A motor's front bearing must stay in its aluminium seat when the shaft is pushed inward with 500 N, and this piece holds it there. About the bearing's axis, the outer ring is 100 mm across, with its seal beginning at 87 mm, and stands 0.2 mm proud of the floor of a round recess, 138.6 mm across and 2 mm deep, which has four M6 threads on the diagonals of a 120 mm circle. A shaft collar 56 mm across turns through the middle, the winding begins 38 mm behind the ring, and 400 pieces are needed a year.

The ring needs a push all round, clear of the seal and the turning collar. A flat disc with an 88 mm bore does that: it overlaps the ring by 6 mm and stops just short of the seal.

At 138 mm outside, the disc drops into the recess with 0.3 mm all round and centres itself, so the bore cannot wander onto the seal. That also leaves 5.7 mm of metal outside the 6.6 mm screw holes.

The disc meets the ring 0.2 mm before it could meet the recess, so the screws clamp the bearing first. Mild steel 4.76 mm thick is stiff enough over the short step from screw to ring: it takes about 1.2 kN a screw to dish the disc until its rim rests on the recess floor too. By then nearly 5 kN holds the ring, and further tightening is shared between ring and flange. The 500 N comes to 125 N a screw. It is laser cut from plate, with no bends.

CAD program (build123d, mm):

```python
"""Bearing retainer."""

import math
from build123d import *

CLEARANCE = {3: 3.4, 4: 4.5, 5: 5.5, 6: 6.6, 8: 9}
RETAINER_D = 138
RETAINER_BORE = 88
RETAINER_T = 4.76
RETAINER_SCREW = 6
RETAINER_CIRCLE = 120


def polar(radius, angle):
    return radius * math.cos(math.radians(angle)), radius * math.sin(math.radians(angle))


def circle_of(diameter, count, start=0):
    return [polar(diameter / 2, start + 360 * k / count) for k in range(count)]


RETAINER_SCREWS = circle_of(RETAINER_CIRCLE, 4, 45)

with BuildPart() as retainer:
    with BuildSketch():
        Circle(RETAINER_D / 2)
        Circle(RETAINER_BORE / 2, mode=Mode.SUBTRACT)
        with Locations(RETAINER_SCREWS):
            Circle(CLEARANCE[RETAINER_SCREW] / 2, mode=Mode.SUBTRACT)
    extrude(amount=RETAINER_T)

result = retainer.part
```
